- Keeps air from leaking in between the dust bin of a robot vacuum and its snap-on cover. The bin is under about 10 mbar of suction.
- Datum: the bin's outline, 127 mm wide and 65.5 mm deep, with a straight back, 3 mm rear corners, 12 mm front corners and a front bowed to radius 86.9.
- The bin's flat rim runs from 2 mm outside this outline to 1.5 mm inside it.
- With the cover shut, 0.7 mm is left above the rim.
- A skirt under the cover stands 1.6 mm inside the outline.
- The owner takes the cover off to empty the bin, and the seal must stay with the cover, without glue.
- 60,000 a year.

A gap of 0.7 mm under a snap-on cover calls for something soft that closes with little force. Foam 1 mm thick is squeezed by 30 %, and a flat ring of it can be die cut from sheet in one stroke.

On the skirt, the ring follows the bin's outline from 1 mm outside to 1.6 mm inside, so it is 2.6 mm wide. Its outer edge stays 1 mm back from the edge of the rim.

The inner edge does the holding. The skirt stands 1.6 mm inside the outline. A ring with its opening 1.7 mm inside is only 0.2 mm too small across and is stretched by about 0.2 %. Die-cut foam varies by more than that, so such a ring can sit loose and stay behind on the bin. The whole ring is therefore cut at 97 % of that size in length and width, at the same thickness, which makes its opening 119.9 mm by 60.3 mm. Stretched by about 3 %, it grips the skirt, lifts off with the cover and still ends 1 mm back from the edge of the rim. A worn seal can be pulled off and replaced.

CAD program (build123d, mm):

```python
"""Cover seal. Stretched over the cover's skirt, so that it comes off with the cover"""

import math
from build123d import *

DRAFT = 0.8
BIN_X = 63.5
BIN_Y = (-47.5, 18)
BIN_SIDE_Y = -15
COVER_SEAL = (-1, 1.7, 1, 0.7)
SEAL_SCALE = 0.97  # the ring is drawn as it is cut; the cover's skirt stretches it by about 3 %


def outline(corners, inset=0):
    """A polygon through corners (x, y, radius), moved inward by inset."""
    points = [Vector(c[0], c[1]) for c in corners]
    hand = math.copysign(1, sum(a.cross(b).Z for a, b in zip(points, points[1:] + points[:1])))
    stops = []
    for k, corner in enumerate(corners):
        a, b = (points[k] - points[k - 1]).normalized(), (points[(k + 1) % len(points)] - points[k]).normalized()
        turn = math.atan2(a.cross(b).Z, a.dot(b))
        at = points[k] + Vector(-a.Y - b.Y, a.X + b.X) * (hand * inset / (1 + a.dot(b)))
        radius = corner[2] - math.copysign(1, turn * hand) * inset if len(corner) > 2 and corner[2] else 0
        run = radius * math.tan(abs(turn) / 2)
        stops.append((at - a * run, at + (b - a).normalized() * radius * (1 / math.cos(turn / 2) - 1), at + b * run) if radius > 0.3 else (at,))
    with BuildSketch() as sketch:
        with BuildLine():
            for before, stop in zip(stops[-1:] + stops, stops):
                Line(before[-1], stop[0])
                if len(stop) > 1:
                    ThreePointArc(*stop)
        make_face()
    return sketch.sketch


def merged(*sketches, less=(), within=None):
    with BuildSketch() as sketch:
        add(list(sketches))
        if less:
            add(list(less), mode=Mode.SUBTRACT)
        if within:
            add(within, mode=Mode.INTERSECT)
    return sketch.sketch


def prism(sketch, z0, z1, angle=DRAFT):
    """A sketch at z0 drawn out to z1, narrowing by the draft angle; a negative angle widens it."""
    with BuildPart() as solid:
        extrude(Pos(0, 0, z0) * sketch, amount=abs(z1 - z0), dir=(0, 0, z1 - z0))
        if angle:
            draft([face for face in solid.faces() if abs(face.normal_at().Z) < 0.5], Plane((0, 0, z0), z_dir=(0, 0, z1 - z0)), angle)
    return solid.part


def place(solids, mode=Mode.ADD, twice=False):
    """Adds solids to the piece being built; twice: with their mirror images."""
    solids = solids if isinstance(solids, list) else [solids]
    add(solids + [solid.mirror(Plane.YZ) for solid in solids if twice], mode=mode)


def pad(sketches, z0, z1, angle=DRAFT, twice=False, mode=Mode.ADD):
    place([prism(sketch, z0, z1, angle) for sketch in (sketches if isinstance(sketches, list) else [sketches])], mode, twice)


def bin_bow():
    """The radii of the bin's front corners and of its bow, and the direction in which they touch."""
    rise, corner = BIN_SIDE_Y - BIN_Y[0], 12
    bow = ((BIN_X - corner) ** 2 + rise**2 - corner**2) / (2 * (rise - corner))
    return corner, bow, math.degrees(math.atan2(rise - bow, BIN_X - corner))


def seal_corners(inset):
    """The bin's outline as corners with radii, at the scale to which the ring is cut."""
    corner, bow, angle = bin_bow()
    x, back, shoulder = BIN_X - inset, BIN_Y[1] - inset, BIN_SIDE_Y + (corner - inset) * math.tan(math.radians(angle / 2))
    nose = BIN_Y[0] + bow + (bow - inset) / math.sin(math.radians(angle))
    corners = [(0, nose, bow - inset - 0.2), (x, shoulder, corner - inset), (x, back, 3 - inset), (-x, back, 3 - inset), (-x, shoulder, corner - inset)]
    return [tuple(SEAL_SCALE * v for v in c) for c in corners]


outer, inner, thickness, _ = COVER_SEAL
with BuildPart() as seal:
    pad(merged(outline(seal_corners(outer)), less=[outline(seal_corners(inner))]), 0, thickness, 0)

result = seal.part
```
